- An arm that swings up at the front edge of a tipping table and carries a stone slab's lower edge.
- Datum: the axis of its M12 pivot, square to the table rail's face.
- It moves in a 27 mm gap between that face and a keeper plate, which reaches 45 mm above the axis.
- Two bars stop it, lying down and at 95° from there. Each bar's face is 22 mm from the axis.
- Raised, it is locked by a 6 mm pin, 32 mm above the axis.
- The slab lies 121 mm above the axis and is up to 46 mm thick.
- Load: 5.3 kN outward, through the middle of the slab's thickness.
- Slurry and knocks from stone. 240 a year.

The slab pushes the arm out of its gap, so it bends over the keeper plate's upper edge. The lever is 121 + 23 − 45 = 99 mm.

A plate 25 mm thick leaves 2 mm of play in the gap for rolling tolerance and paint. With a width of 44, which puts both flanks on the stop bars, the stress is 5,300 x 99 / (44 x 25² / 6), about 115 MPa. S355 gives a factor of three for knocks. Laser cutting makes the outline, and the small lock hole is drilled.

The arm reaches 176 mm from the pivot, 8 more than the thickest slab needs when raised. The pivot hole must let the loaded arm lean on plate and rail without bending its screw. The arm leans 2 mm in 45 + 22, or 1.7°, and its round end, which stands on the lower bar, tips on its outer edge. That lifts the hole's end at the rail by 25 x 2 / 67, about 0.75 mm. A 13 mm hole would leave the M12 screw only 0.5 mm of room, so the hole is 14 mm, which gives 1 mm. The lock hole is 6.5 mm, and the pivot end is round so that it turns between the bars.

CAD program (build123d, mm):

```python
"""Slab stop."""

import math
from functools import cache
from build123d import *

def sin(degrees):
    return math.sin(math.radians(degrees))


def cos(degrees):
    return math.cos(math.radians(degrees))


def tan(degrees):
    return math.tan(math.radians(degrees))


STOP_L = 176
STOP_W = 44
STOP_T = 25
STOP_SWING = 95
STOP_HOLE = 14
PLUNGER_UP = 32
PLUNGER_PIN = 6


def outline(*points, mode=Mode.ADD):
    """A polygon in the open sketch; a corner given as (u, v, radius) is rounded."""
    edges, ends = [], []
    for before, corner, after in zip(points[-1:] + points[:-1], points, points[1:] + points[:1]):
        tip = Vector(corner[:2])
        back, ahead = (Vector(before[:2]) - tip).normalized(), (Vector(after[:2]) - tip).normalized()
        radius, half = corner[2] if len(corner) > 2 else 0, back.get_angle(ahead) / 2
        start, end = (tip + way * (radius / tan(half)) for way in (back, ahead))
        if radius:
            edges.append(Edge.make_three_point_arc(start, tip + (back + ahead).normalized() * (radius / sin(half) - radius), end))
        ends.append((start, end))
    edges += [Edge.make_line(a[1], b[0]) for a, b in zip(ends, ends[1:] + ends[:1]) if (a[1] - b[0]).length > 1e-6]
    face = Face(Wire(edges))
    add(face if face.normal_at().Z > 0 else -face, mode=mode)


def discs(diameter, *centres, mode=Mode.SUBTRACT):
    """Round holes in the open sketch."""
    with Locations(*centres):
        Circle(diameter / 2, mode=mode)


@cache
def make_slab_stop():
    with BuildPart() as arm:
        with BuildSketch():
            outline((-STOP_W / 2, -STOP_W / 2, STOP_W / 2), (STOP_L, -STOP_W / 2, 6), (STOP_L, STOP_W / 2, 6), (-STOP_W / 2, STOP_W / 2, STOP_W / 2))
            discs(STOP_HOLE, (0, 0))
            discs(PLUNGER_PIN + 0.5, (PLUNGER_UP * sin(STOP_SWING), PLUNGER_UP * cos(STOP_SWING)))
        extrude(amount=STOP_T / 2, both=True)
    return arm.part


result = make_slab_stop()
```
